- Front and side walls of a 96 × 96 panel instrument.
- Datum: the panel's front face and the cut-out's centre.
- Panel: 1.21 thick, cut-out 92.4 square.
- Circuit board: 86 square, front face 8.5 behind, held at x ±22, v ±39 by 2.9 tapping screws from behind, reaching 0.6 in front of the datum.
- Display: 65 × 14 view centred at v 17.5; its frame ends 3.1 in front.
- Three keys, 9.1 diameter, at x -14, 0, 14, v -17.5, with flanges 3.0 in front and tops at 6.3.
- Label: 72 × 29 × 0.25, centred at v -23, flush.
- Rear lid: spigot 88.8 square, 1.6 deep, entering 16 behind.
- Two side clips pull rearwards with 35 N each. Tongues 0.61 thick, neck 8 and head 10 wide, seated up to 10 behind, inserted 0.8 further forward.
- Must resist burning.
- 1,000 a year.

Window, key holes, bosses and clip slots in one piece call for moulding; flame-retardant PC-ABS suits a housing near the mains. The tool parts behind the flange, where the 96 mm face overlaps the cut-out by 1.8 mm a side.

The case behind is 91.6 mm square, 0.4 mm clear all round. With 0.6° of draft its walls run from 1.4 mm at the flange to 1.0 mm at the rim. The face is 2 mm thick and stands 5.5 mm proud, with its edges curved back.

Four bosses, 5.8 mm across, set the board's depth and give the screws 9 mm of grip. The window widens forwards from 65 × 14 to 70 × 18 mm, so its edges don't hide the display at an angle.

Two slides form T-shaped slots. A tongue's head enters the 10.6 mm part, then springs back behind the 8.4 mm part. There 35 N bears on 8 × 1.16 mm of wall, under 4 MPa.

The model, in build123d:

```python
"""Bezel. Front and side walls of the controller's housing."""

from build123d import *

BEZEL = 96
CASE = 91.6
BEZEL_EDGE, BEZEL_HIGH, BEZEL_FLAT, WALL, DRAFT = 2.5, 5.5, 76, 2, 0.6
WINDOW_V, WINDOW, VIEW = 17.5, (70, 18), (65, 14)
OVERLAY_V, OVERLAY, OVERLAY_T = -23, (72, 29), 0.25
KEY_V = -17.5
KEY_X = (-14, 0, 14)
KEY_HOLE = 9.8
CASE_DEEP = 16
CASE_R = 4
CASE_WALL = 1.2
PCB_Z = -8.5
BOSS_GRID = (44, 78)
BOSS_D = 5.8
CLIP_SLOT = [(8.4, 2), (10.6, 1.3)]
CLIP_Y = 10
INSIDE_Z, SLOT_Z = BEZEL_HIGH - WALL, CLIP_SLOT[0][1] - CLIP_Y
CORNERS = [(-1, -1, 0), (1, -1, 90), (1, 1, 180), (-1, 1, 270)]  # side, side, turn that points inward
UNDER = (Align.CENTER, Align.CENTER, Align.MAX)


def grid(across, up, x=0, v=0):
    return [(x + i * across / 2, v + j * up / 2) for i, j, _ in CORNERS]


def bezel_room():
    """The hollow behind the bezel's face."""
    with BuildPart() as room:
        with BuildSketch(Plane.XY.offset(-CASE_DEEP)):
            RectangleRounded(CASE - 2 * CASE_WALL, CASE - 2 * CASE_WALL, CASE_R - CASE_WALL)
        extrude(amount=CASE_DEEP + INSIDE_Z, taper=DRAFT)
        fillet(room.edges().group_by(Axis.Z)[-1], WALL)
    return room.part


def boss(high, root=0.8):
    """A drafted pillar with a rounded root, standing on z = 0 and sunk a little into its wall."""
    foot = BOSS_D / 2 + 0.15
    with BuildPart() as pillar:
        with BuildSketch(Plane.XZ):
            with BuildLine():
                side = Polyline((foot + root, 0), (foot + root, -0.3), (0, -0.3), (0, high), (BOSS_D / 2, high), (foot, root))
                RadiusArc(side @ 0, side @ 1, root)
            make_face()
        revolve()
    return pillar.part


room, post = bezel_room(), boss(INSIDE_Z - PCB_Z)
with BuildPart() as bezel:
    for plane, mode in ((Plane.XZ, Mode.ADD), (Plane.YZ, Mode.INTERSECT)):  # four edges curve in to a flat face
        with BuildSketch(plane):
            with BuildLine():
                edge = Polyline((0, 0), (BEZEL / 2, 0), (BEZEL / 2 - 0.05, BEZEL_EDGE))
                face = Line((0, BEZEL_HIGH), (BEZEL_FLAT / 2, BEZEL_HIGH))
                TangentArc(face @ 1, edge @ 1, tangent=(1, 0))
                mirror(about=Plane.YZ)
            make_face()
        extrude(amount=BEZEL, both=True, mode=mode)
    with BuildSketch():
        RectangleRounded(CASE, CASE, CASE_R)
    extrude(amount=-CASE_DEEP, taper=DRAFT)
    add(room, mode=Mode.SUBTRACT)
    with Locations(*[(x, v, INSIDE_Z) for x, v in grid(*BOSS_GRID)]):
        add(post, rotation=(180, 0, 0))
        Cone(1.25, 1.12, INSIDE_Z - PCB_Z, align=UNDER, mode=Mode.SUBTRACT)  # pilot for a 2.9 tapping screw
    for z, size in ((INSIDE_Z, VIEW), (BEZEL_HIGH, WINDOW)):
        with BuildSketch(Plane.XY.offset(z)):
            with Locations((0, WINDOW_V)):
                Rectangle(*size)
    loft(ruled=True, mode=Mode.SUBTRACT)
    with Locations((0, OVERLAY_V, BEZEL_HIGH)):
        Box(OVERLAY[0] + 0.4, OVERLAY[1] + 0.4, OVERLAY_T, align=UNDER, mode=Mode.SUBTRACT)
    with Locations(*[(x, KEY_V) for x in KEY_X]):
        Hole(KEY_HOLE / 2)
    with Locations((0, 0, SLOT_Z)), GridLocations(CASE, 0, 2, 1):  # T-slots for the panel clips' tongues
        for size in CLIP_SLOT:
            Box(2 * WALL, *size, align=UNDER, mode=Mode.SUBTRACT)

result = bezel.part
```
